Two upright guide posts need a part that ties their top ends together. Datum is the midpoint between the posts' axes, level with their ends. The posts are 20 mm in diameter, 140 mm apart, with an M8 thread in each end. They must stay parallel, as bushing blocks slide on them. At the top of their travel two blocks strike this part 3 mm below the post ends, with 650 N in all. Two folded sheets are fixed to its top, and their holes lie 19 mm in front of the axes: a switch strip at x = ±10 mm and a stiffening brace at ±40 and ±80 mm, both for M5. A moving plate passes 21 mm behind the axes. A motor comes down to 18 mm above the post ends, and screw heads must stay below it. It is dry there. 400 a year, one to a machine.

Parallel posts call for two accurate seats in one piece. I take a plate of S235, 180 × 46 × 10 mm, cut by laser, and mill two sockets of 20.04 mm, 3 mm deep, in its underside in one set-up. The posts stand in them, so their spacing does not depend on screw clearance. Above each socket 7 mm of steel remains under an M8 screw. Its head ends 15 mm above the post end, clear of the motor.

The plate's underside is also the upper stop. The 650 N is shared by two M8 screws, 325 N each.

Six M5 threads go right through the 10 mm, in one row 19 mm in front of the axes. The rear edge lies 16 mm behind the axes, which leaves 5 mm to the moving plate. The part is zinc plated, with threads and sockets masked.

The model, in CadQuery:

```python
"""Post cap. The origin is the middle of the plate's underside, 7 mm in front of the posts' axes and 3 mm below their ends; y points to the rear, z up."""

import cadquery as cq

CLEAR = {3: 3.4, 4: 4.5, 5: 5.5, 6: 6.6, 8: 9, 10: 11}
SCREW_Y = 135
POST_Y = 142
POST_X = 70
POST_D = 20
SOCKET = 3
END_PLATE_T = 10
SOCKET_D = POST_D + 0.04

POSTS = [(side * POST_X, POST_Y - SCREW_Y) for side in (-1, 1)]
CAP_SCREW_Y = -12
CAP_W = 2 * (POST_X + 20)
STRIP_SCREWS, BRACE_SCREWS = ([(side * x, CAP_SCREW_Y) for side in (-1, 1) for x in xs] for xs in ((10,), (40, 80)))

cap = (
    cq.Workplane("XY")
    .box(CAP_W, 46, END_PLATE_T, centered=(True, True, False))
    .edges("|Z")
    .fillet(6)
)
cap = cap.cut(cq.Workplane("XY").pushPoints(POSTS).circle(SOCKET_D / 2).extrude(SOCKET))
cap = cap.cut(cq.Workplane("XY").pushPoints(POSTS).circle(CLEAR[8] / 2).extrude(END_PLATE_T))
cap = cap.cut(cq.Workplane("XY").pushPoints(STRIP_SCREWS + BRACE_SCREWS).circle(5 / 2).extrude(END_PLATE_T))

result = cap
```
